- Covers the ring of screws that holds a robot arm's shoulder link to its base joint, and fills the recess they sit in.
- Datum: the link's lower edge. The seat is Ø118 and runs 28.5 mm up to a step, where the link's skin is Ø121.
- Twelve countersunk screws lie 20.5 mm above the edge; their countersinks are Ø11.8 and the heads don't stand out.
- Below the edge, after a gap of 0.5 mm, comes a fixed ring of Ø121. The link turns past it at up to 90°/s.
- The surface should run on flush from the link's skin.
- Fitters must be able to take it off and refit it without tools that scratch paint.
- Dust, splashes and traces of grease; no load.
- 300 a year.

The cover has to stretch over a finished link and come off again, so it is a plain rubber ring. NBR stands grease. A length cut from extruded tube needs no mould.

It is 28.5 mm wide and fills the seat from edge to step. The countersinks end at 20.5 + 5.9 = 26.4 mm, so the band covers them with 2.1 mm to spare.

The bore is cut at Ø116.8 for a seat of Ø118, a stretch of 1 %. That is enough because the step on one side and the fixed ring on the other keep the band from wandering. To lie flush with the skin at Ø121 it needs a wall of 1.5 mm, so the tube's outside is 116.8 + 2 × 1.5 = Ø119.8, measured unstretched. A tube of Ø121 with the same bore would have a wall of 2.1 mm and stand about 0.6 mm proud all round. The edges stay square, as the saw leaves them, and close the recess without a groove.

The part in CadQuery (millimetres):

```python
"""J1 band."""

import cadquery as cq

BAND_WIDTH = {"J1": 28.5, "J2": 12.5, "J3": 11.5, "J4": 10, "J5": 10.5, "J6": 10.5}
BAND_THICK = 1.5
STRETCH = 0.01  # of a rubber band, which lies captive between its two links

BAND_RADIUS = {"J1": 60.5, "J2": 60.5, "J3": 57, "J4": 49.5, "J5": 49, "J6": 49}


def band_section(joint):
    """Bore and outside are drawn as cut, before the band is stretched over its seat"""
    bore = round(2 * (BAND_RADIUS[joint] - BAND_THICK) * (1 - STRETCH), 1)
    return cq.Workplane("XY").circle(bore / 2 + BAND_THICK).circle(bore / 2)


joint = "J1"

result = band_section(joint).extrude(BAND_WIDTH[joint])
```
